A target drone's launch ramp pivots on the rear corners of a welded ground frame. This part forms one corner and ties the ramp's pivot to a ground anchor.

Datum: the anchor's vertical axis, at ground level.
- The anchor has a 20 mm shank and a 30 mm collar, which bears 25.4 mm above ground.
- A side rail, 31.75 mm wide and 25.4 mm high, meets the part from the front, centred on the anchor.
- Two upright pivot lugs, 4.76 mm thick with feet 30 mm long fore and aft, stand 25.4 mm above ground. They are centred 48 and 92 mm inboard of the anchor.
- Launch lifts the corner with 200 N and pulls it forward with 290 N, both through the ramp's pivot in the lugs, 92 mm above ground.
- It stands outdoors on wet grass.
- 400 a year.

The corner needs a level top at 25.4 mm and enough length to join three things. Rectangular S235 tube, 38.1 × 25.4 × 2 mm, gives both with two square saw cuts, welds directly to its neighbours and is painted afterwards.

Between its rounded edges, the 38.1 mm width leaves a flat of 30 mm for the lug feet. The length is 128 mm: the outer end finishes flush with the side rail, and the inner end runs about 18 mm past the last lug.

A 21 mm hole goes through both walls, so the anchor's shank is guided at top and bottom and its collar bears on the upper wall. The 200 N acts at most 92 mm from the anchor. That is 18 N m on a section modulus of 0.9 cm³ beside the hole, or about 20 MPa. The forward pull of 290 N bends the tube level with at most 27 N m, on 2.1 cm³, which adds 13 MPa. It also acts 80 mm above the tube's middle and twists it with 23 N m, or about 7 MPa of shear. Together that stays under 50 MPa, against a yield of 235 MPa, so the 2 mm wall is ample.

CAD program (FreeCAD, mm):

```python
"""Rear stub.

x runs outward from the inner end, along the middle of the tube: the anchor's axis is at x = 112.125, y = 0, and the ground at z = -12.7.
"""

import FreeCAD as App
import Part
from FreeCAD import Vector

BASE_H = 25.4
REAR_STUB_W = 38.1
REAR_STUB_WALL = 2
REAR_STUB_LENGTH = 128
SIDE_RAIL_W = 31.75
GROUND_SCREW_D = 20


def rounded_bar(w, h, length, radius):
    """A solid bar along x with rounded long edges."""
    bar = Part.makeBox(length, w, h, Vector(0, -w / 2, -h / 2))
    long_edges = [e for e in bar.Edges if e.BoundBox.XLength > length / 2]
    return bar.makeFillet(radius, long_edges)


outside = rounded_bar(REAR_STUB_W, BASE_H, REAR_STUB_LENGTH, 2 * REAR_STUB_WALL)
inside = rounded_bar(REAR_STUB_W - 2 * REAR_STUB_WALL, BASE_H - 2 * REAR_STUB_WALL, REAR_STUB_LENGTH, REAR_STUB_WALL)
length = outside.cut(inside)

hole = Part.makeCylinder(
    (GROUND_SCREW_D + 1) / 2,
    BASE_H + 2,
    Vector(REAR_STUB_LENGTH - SIDE_RAIL_W / 2, 0, -BASE_H / 2 - 1),
)

result = length.cut(hole)
Part.show(result)
```
